Wires run through the middle of a geared joint module, and must not touch the motor shaft that spins round them at up to 3,000 rpm. Design the guard between them, which also carries the joint's angle magnet. Measured back from the output face, the slow output hub has a bore of 12.05 to 12.1 mm as far as 20.5 mm. The motor shaft's bore is 13 mm. The magnet ring, 12.05 mm in bore and 2 mm long, sits at 79.3 to 81.3 mm and turns with the output. A fixed grommet begins at 82 mm. The wire bundle is up to about 4.5 mm thick and twists as the joint turns. A magnetic sensor reads the ring. Needed: 360 a year.

The guard must turn with the output at one end and hold a magnet at the other, so a plain tube bonded into the hub does both jobs. Ordinary stock tube of 12 mm with a 1 mm wall may measure 12.1 mm outside, and would then not enter the 12.05 mm bores of hub and magnet. So I order precision tube, 12 mm +0/-0.05 outside. It only has to be sawn and deburred.

I choose 304 stainless steel, annealed after drawing, because it is then practically non-magnetic and leaves the sensor's field alone, and because a thin wall of it is still stiff. Outside, 0.5 mm remains to the spinning shaft if the tube stands true. Its play in the hub, 0.05 to 0.15 mm over 16 mm, could let the far end lean by up to 0.6 mm and touch the shaft, so a fixture must hold that end central within 0.2 mm until the bond has set. The 10 mm bore gives the wires room to twist.

The tube starts 4 mm behind the output face and ends at 81.3 mm, flush with the magnet and 0.7 mm short of the fixed grommet, so it is 77.3 mm long. About 16 mm of that is bonded in the hub, and the rest stands free. Tumbling rounds the sawn ends, where the wires would otherwise chafe.

CAD program (FreeCAD, mm):

```python
"""Large cable tube."""

import FreeCAD as App
import Part
from FreeCAD import Vector

# One size of joint module. Its z runs from the output face to the board at the back.
flange = (50, 8)  # diameter, thickness
roller = (30, 55, 10)  # crossed roller bearing: bore, outside, width
cup = (14.5, 35, 3, 23, 4)  # flexspline: length, boss diameter, boss thickness, bolt circle, thread
tube = (12, 1)  # outside, wall
ball = (17, 26, 5)  # rotor bearings: bore, outside, width
motor = (50, 35, 26, 14, 4)  # outside, air gap diameter, rotor bore, stack, end winding
brake = 12  # length kept free for one

roller_z = flange[1] + 0.5
boss_z = roller_z + roller[2]
motor_z = boss_z + cup[0]
winding_z = motor_z + 1 + ball[2]
stack_z = winding_z + motor[4]
end_z = stack_z + motor[3] + motor[4] + 2
floor_z = end_z + 1.8
ring_z = floor_z + brake + 0.5


def ring(bore, d, z0, z1):
    outside = Part.makeCylinder(d / 2, z1 - z0, Vector(0, 0, z0))
    inside = Part.makeCylinder(bore / 2, z1 - z0 + 2, Vector(0, 0, z0 - 1))
    return outside.cut(inside)


result = ring(tube[0] - 2 * tube[1], tube[0], 4, ring_z + 4)
Part.show(result)
```
